An air circuit breaker for 1600 A needs 3,000 of these a year: the outgoing conductor of its middle pole, from the moving contacts' flexible braid to the customer's busbar. From the pole's centre plane and the casing's rear face, the braid's copper foot is screwed on 72 mm in front with two M8 screws at ±14; a ring-shaped transformer, whose wall takes 11.5 mm all round, surrounds the conductor from 52 to 20 in front, in a pocket of the casing 74 wide; steel clamp lips, 8 wide and 2 thick, hold it from above and below right behind the casing; and the busbar's four M10 holes stand in a row at 20 pitch, 24 behind. Neighbouring phases begin 55 to each side and need 14 mm of air, and the busbar may be forced sideways with 2 kN.

The transformer sets the width. A bar of 50 makes it 50 + 2 × 11.5 = 73 wide, which fits the 74 mm pocket; a 58 mm bar would need 81. With 25 mm of thickness the copper carries 1600/1250 = 1.3 A/mm².

The bar has no step in front of the casing's rear face, so it slides through the transformer from behind. Only 10 mm behind that face does it spread to a palm of 80 × 26, for four 10.5 mm holes, with 15 mm of air to the next phase.

Two M8 threads in the front face are 20 deep, because copper is soft and the braid's joint must stay tight. At the clamp grooves 21 mm of thickness is left, and the sideways push gives 2000 × 24/(21 × 50²/6) = 5.5 MPa.

Drawn bar already has the right thickness. The outline and grooves are milled, the front threads tapped in a jig, and the piece is silvered for its joints.

The part in CadQuery (millimetres):

```python
"""Lower terminal.

x = 0 is the pole's centre plane, y = 226 the casing's rear face, with +y to the rear, and z = 0 the middle of the bar's thickness.
"""

import math
import cadquery as cq

SIDES = (-1, 1)

CASE_BACK = 226
BAR_T = 25
LOWER_W = 50
LOWER_FRONT = 154
PALM_W, PALM_Y = 80, (236, 262)
PALM_HOLE, PALM_HOLE_PITCH, PALM_HOLE_Y = 10.5, 20, 250  # four holes for M10 bolts or lugs
PALM_FILLET, PALM_CORNER, KNURL_PITCH, KNURL_DEPTH = 5.2, 0.5, 4, 0.2
CLAMP_T = 2
CLAMP_LIP = 8
SHOE_SCREW_X = 14
SHOE_THREAD = 20


def knurl_grooves(hand):
    """The parallel grooves of one hand of a palm's diamond knurl."""
    half = (PALM_Y[1] - PALM_Y[0]) / 2
    count = round((PALM_W / 2 + half) / KNURL_PITCH)
    reach = PALM_W / 2
    plane = cq.Plane(origin=(0, sum(PALM_Y) / 2, BAR_T / 2), xDir=(-1, hand, 0), normal=(hand, 1, 0))
    grooves = cq.Workplane(plane).workplane(offset=-reach)
    for k in range(-count, count):
        u = (k + 0.5) * KNURL_PITCH / math.sqrt(2)
        grooves = grooves.polyline(
            [(u, -KNURL_DEPTH), (u + 2 * KNURL_DEPTH, KNURL_DEPTH), (u - 2 * KNURL_DEPTH, KNURL_DEPTH)]
        ).close()
    return grooves.extrude(2 * reach)


def knurled_palm():
    palm = (
        cq.Workplane("XY")
        .moveTo(0, sum(PALM_Y) / 2)
        .rect(PALM_W, PALM_Y[1] - PALM_Y[0])
        .extrude(BAR_T / 2)
        .edges("|Z")
        .fillet(PALM_CORNER)
    )
    for hand in SIDES:
        palm = palm.cut(knurl_grooves(hand))
    holes = (
        cq.Workplane("XY", origin=(0, PALM_HOLE_Y, -BAR_T))
        .rarray(PALM_HOLE_PITCH, 1, 4, 1)
        .circle(PALM_HOLE / 2)
        .extrude(2 * BAR_T)
    )
    return palm.cut(holes).mirror("XY", union=True)


def terminal_bar(width, front):
    """The bar up to its palm, about its middle plane, with the grooves that the clamps sit in."""
    bar = (
        cq.Workplane("XY", origin=(0, 0, -BAR_T / 2))
        .moveTo(0, front)
        .lineTo(width / 2, front)
        .lineTo(width / 2, PALM_Y[0] - PALM_FILLET)
        .tangentArcPoint((width / 2 + PALM_FILLET, PALM_Y[0]), relative=False)
        .lineTo(0, PALM_Y[0])
        .mirrorY()
        .extrude(BAR_T)
    )
    for s in SIDES:
        groove = cq.Workplane("XY", origin=(0, CASE_BACK + CLAMP_LIP / 2, s * BAR_T / 2)).box(
            PALM_W, CLAMP_LIP, 2 * CLAMP_T
        )
        bar = bar.cut(groove)
    return bar


shoe_screws = (
    cq.Workplane("XZ", origin=(0, LOWER_FRONT, 0))
    .pushPoints([(s * SHOE_SCREW_X, 0) for s in SIDES])
    .circle(8 / 2)
    .extrude(-SHOE_THREAD)
)

result = terminal_bar(LOWER_W, LOWER_FRONT).cut(shoe_screws).union(knurled_palm())
```
